A motor's front bearing must be held in its housing so that the shaft cannot move rearward. Take the bearing's rear face as datum, z rearward.

The bearing's outer ring has a flat face from 52 to 62 mm diameter; everything inside 52 turns or is a seal. The housing's own face lies at z = -0.2 and is surrounded by a rim of 80.4 mm bore. Four M4 screws come through the housing from the front, at 45° on a 72 mm circle, and end at z = 4. They are tightened to 1 N m. The motor's winding posts begin at z = 5.5.

The shaft pushes rearward with 196 N. It is warm and dry there, near 90 °C. Plan for 3,000 a year.

The screws arrive from the far side and there is no room for nuts, so the retainer is also the nut. That asks for steel: 4 mm of S235 gives nearly six turns of M4 thread and ends 1.5 mm short of the winding posts.

A flat ring is enough. It is laser-cut, then tapped in a jig and zinc plated. The 54 mm bore stays clear of the seal and still covers the outer ring's face. The 79.6 mm outside leaves 0.4 mm all round in the rim.

Each screw pulls with about 1 / (0.2 × 0.004) = 1,250 N, far above the 196 N of thrust. The ring bridges 5 mm from the bearing's edge to the screws. It only rests on the bearing, so the screws dish it and it resists as a hoop, with a moment of 4 × 1,250 × 5 / 2π = 3,980 N mm. Through a screw hole the section is 8.8 × 4 mm, or 23.5 mm³, which makes about 170 MPa. S235 yields at 235 MPa, so the ring dishes slightly but takes no set.

The part in OpenSCAD (millimetres):

```openscad
// Bearing retainer.

$fn = 192;

ring_shoulder_d = 54;
retainer_d = 79.6;
retainer_t = 4;
retainer_circle = 72;  // its screws take 1 N m
screw_hole_d = 4;
eps = 0.01;

module on_circle(d, angles = [45, 135, 225, 315]) {
    for (a = angles)
        rotate([0, 0, a])
            translate([d / 2, 0, 0])
                children();
}

module through_hole(d) {
    translate([0, 0, -eps])
        cylinder(d = d, h = retainer_t + 2 * eps);
}

module retainer() {
    difference() {
        cylinder(d = retainer_d, h = retainer_t);
        through_hole(ring_shoulder_d);
        on_circle(retainer_circle)
            through_hole(screw_hole_d);
    }
}

retainer();
```
